All the equipment of a hydraulic unit stands on a lid of 786 x 586 mm, 6 mm thick on 2 mm spacers, and at least 5 L of spilled oil must be caught round it. The part lies between this lid and the top of an 800 x 600 mm tank, whose 5 mm frame leaves 730 x 520 mm open; from the tank's middle, M6 lid screws go in at x ±66, ±198 and ±330 with y ±276, and at x ±375 with y ±100. The equipment's feet take up about 1.5 L above the lid, a socket for a 1/4 inch plug is to drain the spill at the rear, at x -280, and the 200 a year carry no press tools.

Spilled oil has to stay above the lid and out of the tank, so I put a shallow tray under the lid and weld it to the frame all round.

The rim is 29 mm high outside and ends 18 mm above the lid's face. Inside it measures 794 x 594 mm, which gives 794 x 594 x 18 mm = 8.5 L, or about 7 L less the equipment's feet. The lid has 4 mm of play all round.

The sheet is 3 mm S235, cut by laser and folded up on four sides; welds close the corners. The lid's threads are cut after welding, through tray and frame together, and so have 8 mm of length.

The drain bore in the rear rim is 11.8 mm, with its lowest point 2 mm below the lid's face, so the lid itself runs dry. The opening matches the frame's, and leaves a flat border for the lid's seal.

The part in OpenSCAD (millimetres):

```openscad
// Drip tray. Welded all round on the tank's top, and tapped in one with the rails and flanges under it; its underside is z = 0.

$fn = 96;
eps = 0.01;

G14_CORE = 11.8;  // core drill
M6 = 6;
TANK_L = 800;
TANK_W = 600;  // depth
SHELL_W = 590;
TANK_TOP = 471;
FLANGE = 35;
RAIL_L = TANK_L - 2 * FLANGE;
TRAY_T = 3;
RIM_Z = 500;
RIM_GAP = 0.5;
OPENING = [RAIL_L, SHELL_W - 2 * FLANGE, 10];  // length, width, corner radius
RAIL_SCREW_X = [-330, -198, -66, 66, 198, 330];
RAIL_SCREW_Y = 276;
END_SCREW_X = 375;
END_SCREW_Y = [-100, 100];
TRAY_DRAIN_AT = [-280, 486];

RAIL_SCREWS = [for (y = [-RAIL_SCREW_Y, RAIL_SCREW_Y], x = RAIL_SCREW_X) [x, y]];
END_SCREWS = [for (x = [-END_SCREW_X, END_SCREW_X], y = END_SCREW_Y) [x, y]];

rim = RIM_Z - TANK_TOP;
t = TRAY_T;
r = 2 * TRAY_T;
l = TANK_L / 2;
w = TANK_W / 2;

// A filled section with two rounded lower corners, centred on x = 0.
module trough(half, corner, top) {
    hull() {
        for (s = [-1, 1])
            translate([s * (half - corner), r]) circle(corner);
        translate([-half, r]) square([2 * half, top - r]);
    }
}

// The section of the bent sheet, t thick, between two outer faces.
module strip(half) {
    difference() {
        trough(half, r, rim);
        trough(half - t, r - t, rim + 1);
    }
}

module holes(d, places, z0, z1) {
    for (p = places)
        translate([p[0], p[1], z0 - eps])
            cylinder(d = d, h = z1 - z0 + 2 * eps);
}

// A box between three pairs of faces.
module block(xs, ys, zs) {
    translate([min(xs), min(ys), min(zs)])
        cube([max(xs) - min(xs), max(ys) - min(ys), max(zs) - min(zs)]);
}

function across(w) = [-w / 2, w / 2];

difference() {
    union() {
        rotate([90, 0, 90])
            linear_extrude(2 * (l - r), center = true) strip(w);
        rotate([90, 0, 0])
            linear_extrude(2 * (w - r), center = true) strip(l);
        for (s = [-1, 1]) {  // the rims meet at the corners
            block(across(TANK_L), [s * w, s * (w - t)], [r, rim]);
            block([s * l, s * (l - t)], across(TANK_W - 2 * (t + RIM_GAP)), [r, rim]);
        }
    }
    translate([0, 0, -eps])
        linear_extrude(t + 2 * eps)
            offset(r = OPENING[2])
                square([OPENING[0] - 2 * OPENING[2], OPENING[1] - 2 * OPENING[2]], center = true);
    holes(M6, concat(RAIL_SCREWS, END_SCREWS), 0, t);
    translate([TRAY_DRAIN_AT[0], w - t - eps, TRAY_DRAIN_AT[1] - TANK_TOP])
        rotate([-90, 0, 0])
            cylinder(d = G14_CORE, h = t + 2 * eps);
}
```
